Design the piece that stands on the left foot plate of an exoskeleton and holds the ankle pin. The pin is the datum: 12 mm across, 72 mm above the floor, through a shin lug that measures 31 mm over its bush flanges. The foot plate's tab has its top face 58 mm below the pin and is 10 mm thick. It runs from 29 mm ahead of the pin to 41 mm behind, and its outer edge lies 8.75 mm outward of the lug's middle. Its four countersunk M5 holes lie 22 mm ahead of the pin and 34 mm behind, in rows 11.25 mm inward and 1.75 mm outward of that middle. The lug has a tail that sweeps a 45.5 mm radius below the pin and must land on a flat wall 9 mm behind it, at 35 degrees toes up. Toes down, the lug's shoulder, 19 mm above the pin, must be stopped at 25 degrees. Room is also needed for a 16.8 mm spring plunger 22 mm behind the pin, and for an M12 thrust screw that reaches the tail from behind, 36 mm down. Standing on the toes brings 140 N m, which is 3.9 kN on that screw and 4 kN on the pin. The yearly number is 100.

The piece is a fork in front and a solid block behind, in 7075-T6. Two 6 mm cheeks hold the pin, with 0.2 mm of side play for the lug. The M12 screw pushes 9 mm inward of the lug's middle, so the inner cheek takes the larger share: 4,000 × 27.6 / 37.2 = 2,970 N, or 2,970 / (6 × 12) = 41 MPa, which is little for 7075-T6. Their sloped tops are the toes-down stop.

Between the cheeks a well goes down to 49 mm, which clears the tail by 3.5 mm at mid-width. In the well's 5.5 mm corners the edges of the 29 mm wide tail pass with 0.6 mm. The block behind it gives the M12 screw 32 mm of metal. The plunger's bore has to cross that screw's path, so I offset one 6.8 mm outward and the other 9 mm inward. They pass with 1.3 mm between them.

Four M5 threads take screws from under the foot. The rear pair holds the toe's moment: 140 N m / 63 mm is 2.2 kN, or 1.1 kN each. The front pair breaks into the well and keeps 9 mm of thread. The profile, the pin's hole and the skirt's hollow are cut lying flat, and the rest from its four edges.

CAD program (CadQuery, mm):

```python
"""Ankle bracket left. The pin's axis is X = Y = 0, with X to the rear, Y up and Z outward; the lug's middle is at Z = 32.25."""

import math
import cadquery as cq

ANKLE_HEIGHT = 72
ANKLE_RANGE = (-25, 35)
DECK_Z = 16
SLIDER_H = 25
SLIDER_PLAY = 0.25
SLIDER_Z = DECK_Z + SLIDER_PLAY + SLIDER_H / 2
LUG_SHOULDER = 19
LUG_T = 29
ANKLE_Z = SLIDER_Z + 3.5
ANKLE_PIN_D, CHEEK_T, FORK_GAP, FORK_FLOOR = 12, 6, LUG_T + 2.2, -18
STOP_WALL = 9
WELL_FLOOR = -49
LEAN_SCREW_D = 12
LEAN_ARM = 36
LEAN_SCREW_Z = ANKLE_Z - 9
BRACKET_SPAN, CHEEK_SPAN, CHEEK_TOP = (-29, 41), (-16, 21), 14
PLUNGER_X = 22
PLUNGER_Z = ANKLE_Z + 6.8
PLUNGER_BORE = 17
SPRING_FLOOR = -56.5
SOLE_T = 4
FOOT_PLATE_T = 10
TAB_Z = 41
FOOT_SCREWS = [(x, z) for x in (-22, 34) for z in (21, 34)]
PITCH = {2.5: 0.45, 3: 0.5, 4: 0.7, 5: 0.8, 6: 1, 8: 1.25, 12: 1.75}


def sin(angle):
    return math.sin(math.radians(angle))


def cos(angle):
    return math.cos(math.radians(angle))


FORK_IN, FORK_OUT = ANKLE_Z - FORK_GAP / 2 - CHEEK_T, ANKLE_Z + FORK_GAP / 2 + CHEEK_T
TREAD = SOLE_T + FOOT_PLATE_T


def block(x0, x1, y0, y1, z0, z1):
    """A box between two limits on each axis."""
    return cq.Workplane("XY", origin=(x0, y0, z0)).box(x1 - x0, y1 - y0, z1 - z0, centered=False)


(front, rear), seat, down = BRACKET_SPAN, TREAD - ANKLE_HEIGHT, ANKLE_RANGE[0]
stop = [
    (CHEEK_SPAN[1], (LUG_SHOULDER + CHEEK_SPAN[1] * sin(down)) / cos(down)),
    ((CHEEK_TOP * cos(down) - LUG_SHOULDER) / sin(down), CHEEK_TOP),
]  # toes down, the lug's shoulder meets this face

# corners (x, y) or (x, y, radius)
corners = [
    (front, SOLE_T - ANKLE_HEIGHT, 1),
    (rear, SOLE_T - ANKLE_HEIGHT, 1),
    (rear, -21, 6),
    (CHEEK_SPAN[1], -9, 9),
    *stop,
    (CHEEK_SPAN[0], CHEEK_TOP, 6),
    (CHEEK_SPAN[0], -14, 9),
    (front, -29, 6),
]
bracket = (
    cq.Workplane("XY", origin=(0, 0, FORK_IN))
    .polyline([corner[:2] for corner in corners])
    .close()
    .extrude(FORK_OUT - FORK_IN)
)
for x, y, radius in [corner for corner in corners if len(corner) > 2]:
    bracket = bracket.edges(cq.selectors.NearestToPointSelector((x, y, ANKLE_Z))).fillet(radius)

fork = block(front, rear, FORK_FLOOR, CHEEK_TOP, FORK_IN + CHEEK_T, FORK_OUT - CHEEK_T)
bracket = bracket.cut(fork)

# well for the lug's tail
well = block(front, STOP_WALL, WELL_FLOOR, CHEEK_TOP, FORK_IN + CHEEK_T, FORK_OUT - CHEEK_T)
bracket = bracket.cut(well.edges("|X").fillet(5.5))

# rebate for the foot plate
bracket = bracket.cut(block(front, rear, -ANKLE_HEIGHT, seat, FORK_IN, TAB_Z))

# lightens the skirt
skirt = block(front + 3, rear - 3, -2 * ANKLE_HEIGHT, seat, TAB_Z, FORK_OUT - 4)
bracket = bracket.cut(skirt.edges("|Z").fillet(8.5))

# ankle pin, with a 45 degree lead-in
bracket = bracket.copyWorkplane(cq.Workplane("XY", origin=(0, 0, FORK_OUT))).cskHole(
    ANKLE_PIN_D, ANKLE_PIN_D + 2 * 0.5, 90
)

plunger = (
    cq.Workplane("XZ", origin=(PLUNGER_X, FORK_FLOOR, PLUNGER_Z))
    .circle(PLUNGER_BORE / 2)
    .extrude(FORK_FLOOR - SPRING_FLOOR)
)
lean_screw = (
    cq.Workplane("YZ", origin=(STOP_WALL, -LEAN_ARM, LEAN_SCREW_Z))
    .circle(LEAN_SCREW_D / 2)
    .extrude(rear - STOP_WALL)
)
bracket = bracket.cut(plunger).cut(lean_screw)

# blind threads for the foot screws
for d, depth in [(5, 11.5), (5 - PITCH[5], 11.5 + 2 * PITCH[5])]:
    screws = cq.Workplane("XZ", origin=(0, seat, 0)).pushPoints(FOOT_SCREWS).circle(d / 2).extrude(-depth)
    bracket = bracket.cut(screws)

result = bracket
```
